- Leads a 6 mm sensor cable over the top of a moving mast stage, from the frame up and down again to the carriage.
- Datum: the pulley's pin axis. The pin is steel, 11.9 mm in diameter, with 14.3 mm free between a collar and a circlip.
- The cable must hang 43.5 mm in front of the axis and 43.5 mm behind it.
- A flat plate lies 53 mm above the axis; the carriage passes 60 mm behind it.
- Motion: slow, 50 mm/s at the cable over 800 mm, many times a day. A light spring keeps the cable taut.
- Nobody will grease it, and the air holds fibre dust.
- 600 a year.

No grease and a light load point to a plastic wheel running straight on the pin. Acetal slides well on steel and cuts cleanly, and 600 a year are turned from rod without paying for a mould.

The cable's path sets the groove. Its bottom is 81 mm across, so a 6 mm cable lies on an 87 mm circle and hangs 43.5 mm to each side. That is a bend radius of about seven times its diameter.

The rim is 100 mm across. It stands 3.5 mm above the cable and leaves 3 mm to the plate overhead. A 6 mm cable cannot pass that gap, so the plate acts as its keeper even when the cable goes slack.

The groove is 8 mm wide, which leaves 3 mm flanges in a 14 mm wheel. The wheel has 0.3 mm of end play on its pin, and the bore is 12 mm.

CAD program (build123d, mm):

```python
"""Cable pulley, drawn lying flat: Z is the pin's axis, which is level on the mast, and the origin is the middle of the wheel."""

from build123d import *

PULLEY_D = 100
PULLEY_BORE = 12
PULLEY_W = 14
PULLEY_GROOVE = (81, 8)


def outline(points, radii=None, plane=Plane.XY):
    """A sketch through the points, with the corners rounded that radii names by their number."""
    with BuildSketch(plane) as sketch:
        area = sum(a[0] * b[1] - a[1] * b[0] for a, b in zip(points, points[1:] + points[:1]))
        Polygon(*(points if area > 0 else points[::-1]), align=None)
        for k, radius in (radii or {}).items():
            fillet(sketch.vertices().sort_by_distance((*points[k], 0))[0], radius)
    return sketch.sketch


def turned(points):
    """Half section (radius, height) of a round piece."""
    return outline(points, plane=Plane.XZ)


def grooved_wheel(d, bore, width, tread_d, tread_w):
    half = [(bore / 2, width / 2 - 0.5), (bore / 2 + 0.5, width / 2), (d / 2 - 0.5, width / 2), (d / 2, width / 2 - 0.5), (d / 2, tread_w / 2), (tread_d / 2, tread_w / 2)]
    return turned(half + [(r, -z) for r, z in reversed(half)])


with BuildPart() as wheel:
    revolve(grooved_wheel(PULLEY_D, PULLEY_BORE, PULLEY_W, *PULLEY_GROOVE), Axis.Z)

result = wheel.part
```
